A coffee-serving robot arm stands on a square steel column, 200 mm outside with 4 mm walls, and this part joins the column's lower end to a kiosk frame with four M12 bolts on a 235 mm square, centred on the column. It carries a tilting moment of up to 360 N m, has 300 mm square of floor, and is wiped and splashed daily. Once it is joined to the column, a hand must still reach up inside to tighten the nuts of two push buttons and lead their cables down; 400 are needed a year.

A flat plate does the whole job, so I laser-cut it from 9.53 mm S235, which welds straight to the column. It is 270 mm square with 15 mm corners. That leaves about 11 mm of steel outside each 13.5 mm bolt hole and stays inside the floor space.

Tilted over a corner, one bolt takes 360 N m / 0.332 m = 1.1 kN. It sits about 27 mm from the column's corner, so a 50 mm wide strip sees roughly 40 MPa, far below yield.

The 160 mm opening lets a hand and the cables through. The edges of outline, opening and bolt holes get a 0.5 mm chamfer, since hands and cables meet them. Four 8 mm holes on a 150 mm square hold the plate on the mill for that; they lie inside the column, out of sight. Paint follows after welding.

The part in build123d (millimetres):

```python
"""Pedestal foot."""

from build123d import *

EDGE_BREAK = 0.5
FOOT_PLATE = 9.53
FOOT, FOOT_CORNER, FOOT_OPENING, ANCHOR_SQUARE, ANCHOR_HOLE = 270, 15, 160, 235, 13.5
TOOLING_SQUARE, TOOLING_HOLE = 150, 8  # inside the column; they hold the foot while its edges are milled

with BuildPart() as foot:
    with BuildSketch():
        RectangleRounded(FOOT, FOOT, FOOT_CORNER)
        Circle(FOOT_OPENING / 2, mode=Mode.SUBTRACT)
        with GridLocations(ANCHOR_SQUARE, ANCHOR_SQUARE, 2, 2):
            Circle(ANCHOR_HOLE / 2, mode=Mode.SUBTRACT)
    extrude(amount=FOOT_PLATE)
    chamfer(foot.edges().filter_by(Plane.XY), EDGE_BREAK)
    with GridLocations(TOOLING_SQUARE, TOOLING_SQUARE, 2, 2):
        Hole(TOOLING_HOLE / 2)

result = foot.part
```
